This is the body of a dripping atomizer: liquid well, negative pole and seat for the cap. z = 0 lands on the battery unit; x runs along the terminals.

- Male M7 x 0.5 connector, 4 to 5 mm long.
- Cap: 21 mm bore, turning on two 19 x 1 O-rings. It stands at z 1.7 on a ring (bore 20.9, recess 22.5 x 0.6) fitted from above.
- Cap slots face ±y, z 7.7 to 10.2, 10.5 mm wide. Air passage 40 mm², shut within 90°.
- 1 ml of liquid below the air entry.
- Two leads under M2.5 x 4 set screws at x −2.3 and −6.3, floors at z 11.3 and 10.3; 50 N sideways.
- On the axis: 2.5 mm live pin, its 2.5 x 1 O-ring, and an insulator 5.3 x 2.4 in the connector's end.
- Live foot, 4 mm wide, slides in from +x to x −2.6, top z 6.8, on an insulator lying at z 3. Its plug, 4.04 x 5.24, corners R1.62, sits at x 4.5 down to z 0.9.
- 10,000 a year.

Well, pole and connector in one piece save a joint in the current path. It is 304, turned from bar, milled and gold plated.

The wall is 20.8 mm across. Grooves 19.3 mm in diameter leave 0.85 mm for a 1 mm cord, a 15% squeeze that still lets the cap turn. The well is 18.2 mm across and runs from z 3 to ramp crests at 9.4, which gives the 1 ml. Only 0.55 mm of wall stays behind the grooves.

The ramps, 8.5 mm wide at 45°, pass 39.7 mm² together, just short of the 40 asked.

From x −3.2 the inner tower overhangs at 45°, so that the live foot fits beneath. A web ties the post to the wall. The plug's pocket is 4.0 x 5.2 mm, 0.04 mm tight. The pin's hole is 3.3 mm, 0.4 mm clear all round, and below it a 4.1 mm bore squeezes the pin's O-ring 20%.

The model, in CadQuery:

```python
"""Deck."""

from math import radians, tan
import cadquery as cq

BORE_D = 21                           # sleeve's bore
WALL_D = BORE_D - 0.2                 # deck's wall
CORD, GROOVE_W = 1, 1.3               # O-rings and their seats
GLAND, CAP_GLAND = 0.8, 0.85          # squeezed 20%, but 15% under the cap, which pulls off at about 13 N
GROOVE_D = BORE_D - 2 * CAP_GLAND
EDGE = 0.2                            # broken edges
STUD_D = 7
STUD_L = 4
RELIEF_D, RELIEF_W, STUD_EDGE = 6.2, 1, 0.4
CBORE_D, CBORE_L, HOLE_D = 5.4, 2.4, 3.3     # seat of the lower insulator, and the pin's way
FLANGE_D, FLANGE_H = 22.4, 0.6               # under the base ring, it takes the cap's push
SEAT_D = 21
RING_H = 1.7
RIM_Z = 10.2
GROOVE_Z = (2.8, 5.4)
WELL_D, WELL_W, WELL_R = 18.2, 15, 3.5
FLOOR_Z, WEB_R = 3, 2.3                      # a web ties the negative post to the wall
RAMP_W, RAMP_Z, RAMP_ANGLE, CREST_Z = 8.5, 6.7, 45, 9.4
POST_T, SLIT, TOWER = 4, 0.6, 4
INNER_Z, OUTER_Z = 16.3, 15.3
POST_X0 = SLIT / 2
POST_X1, POST_X2 = POST_X0 + TOWER, POST_X0 + 2 * TOWER
TOWERS = ((POST_X0 + TOWER / 2, INNER_Z), (POST_X1 + TOWER / 2, OUTER_Z))
WINDOW_W, WINDOW_H = 2.8, 2.5                # round-ended, for a cutter that reaches in over the rim
STEM_X0, STEM_Z = 3.2, 8.4                   # from here the inner tower overhangs at 45 degrees
HAUNCH_Z = STEM_Z + STEM_X0 - POST_X0
SCREW_D = 2.5
SCREW_L = 4
SINK_D, SCREW_SUNK = 2.9, 0.2
WIRE_D = 0.8
WINDOW_DROP = SCREW_SUNK + SCREW_L + WIRE_D  # tower's top to window's floor
WINDOWS = [(x, z - WINDOW_DROP + WINDOW_H / 2) for x, z in TOWERS]
WALL = 0.8
PLAY = 0.1
TENON_X, TENON_L, TENON_W, TENON_R, TENON_H = 4.5, 2.4, 3.6, 0.8, 2
FOOT_Z = FLOOR_Z + WALL
CUP_Z = FOOT_Z - TENON_H - PLAY
POCKET_Z = CUP_Z - WALL - PLAY
BUSH_TOP = CBORE_L - STUD_L
SEAL_D, SEAL_TOP = SCREW_D + 2 * GLAND, BUSH_TOP + GROOVE_W  # an O-ring on the pin's plain shank shuts the well

# Two towers, on a base that runs from the root of the inner tower's haunch to the outer side.
negative_post = (
    cq.Workplane("XZ")
    .polyline([
        (STEM_X0, STEM_Z), (STEM_X0, FLOOR_Z), (POST_X2, FLOOR_Z), (POST_X2, OUTER_Z), (POST_X1, OUTER_Z),
        (POST_X1, INNER_Z), (POST_X0, INNER_Z), (POST_X0, HAUNCH_Z),
    ])
    .close()
    .pushPoints(WINDOWS)
    .slot2D(WINDOW_W, WINDOW_H)
    .extrude(POST_T / 2, both=True)
    .copyWorkplane(cq.Workplane("XY"))
    .pushPoints([(x, 0, z) for x, z in TOWERS])
    .cskHole(SCREW_D, SINK_D, 90, depth=WINDOW_DROP - WINDOW_H / 2)
)

deck = (
    cq.Workplane("XZ")
    .polyline([
        (CBORE_D / 2, -STUD_L), (STUD_D / 2 - STUD_EDGE, -STUD_L), (STUD_D / 2, -STUD_L + STUD_EDGE),
        (STUD_D / 2, -RELIEF_W), (RELIEF_D / 2, -RELIEF_W), (RELIEF_D / 2, 0),
        (FLANGE_D / 2 - EDGE, 0), (FLANGE_D / 2, EDGE), (FLANGE_D / 2, FLANGE_H), (SEAT_D / 2, FLANGE_H),
        (SEAT_D / 2, RING_H - EDGE), (WALL_D / 2, RING_H),
        (WALL_D / 2, RIM_Z - EDGE), (WALL_D / 2 - EDGE, RIM_Z), (HOLE_D / 2, RIM_Z),
        (HOLE_D / 2, SEAL_TOP), (SEAL_D / 2, SEAL_TOP),
        (SEAL_D / 2, BUSH_TOP + EDGE), (SEAL_D / 2 + EDGE, BUSH_TOP), (CBORE_D / 2, BUSH_TOP),
    ])
    .close()
    .revolve(360, (0, 0, 0), (0, 1, 0))
)
for z in GROOVE_Z:
    groove = (
        cq.Workplane("XY", origin=(0, 0, z - GROOVE_W / 2))
        .circle(GROOVE_D / 2 + CORD)
        .circle(GROOVE_D / 2)
        .extrude(GROOVE_W)
    )
    deck = deck.cut(groove)

# Round, with a flat behind each air ramp, less the negative post as far as its stem.
well = (
    cq.Workplane("XY", origin=(0, 0, FLOOR_Z))
    .circle(WELL_D / 2)
    .extrude(RIM_Z)
    .intersect(cq.Workplane("XY").box(WALL_D, WELL_W, FLOOR_Z + RIM_Z, centered=(True, True, False)))
    .edges("|Z").edges(">Y or <Y").fillet(WELL_R)
    .cut(
        cq.Workplane("XY", origin=(-STEM_X0 - WELL_D, 0, FLOOR_Z))
        .box(WELL_D, POST_T, RIM_Z, centered=(False, True, False))
    )
    .edges("|Z").edges("<X").fillet(WEB_R)
)

# air ramps
crest = WALL_D / 2 - (CREST_Z - RAMP_Z) / tan(radians(RAMP_ANGLE))
ramps = (
    cq.Workplane("YZ")
    .polyline([
        (WALL_D / 2, RAMP_Z), (WALL_D / 2, RIM_Z), (-WALL_D / 2, RIM_Z), (-WALL_D / 2, RAMP_Z),
        (-crest, CREST_Z), (crest, CREST_Z),
    ])
    .close()
    .extrude(RAMP_W / 2, both=True)
)

# Pocket for the insulator's plug: the live foot's tenon (TENON_*) with the insulator's WALL all round.
pocket = (
    cq.Workplane("XY", origin=(TENON_X, 0, POCKET_Z))
    .rect(TENON_L + 2 * WALL, TENON_W + 2 * WALL)
    .extrude(FLOOR_Z - POCKET_Z)
    .edges("|Z").fillet(TENON_R + WALL)
)
pocket_rim = cq.selectors.BoxSelector(
    (TENON_X - TENON_L, -TENON_W, FLOOR_Z - EDGE),
    (TENON_X + TENON_L, TENON_W, FLOOR_Z + EDGE),
    boundingbox=True,
)

deck = (
    deck.cut(well)
    .cut(ramps)
    .cut(pocket)
    .edges(pocket_rim).chamfer(EDGE)
    .union(negative_post.rotate((0, 0, 0), (0, 0, 1), 180))
)

result = deck
```
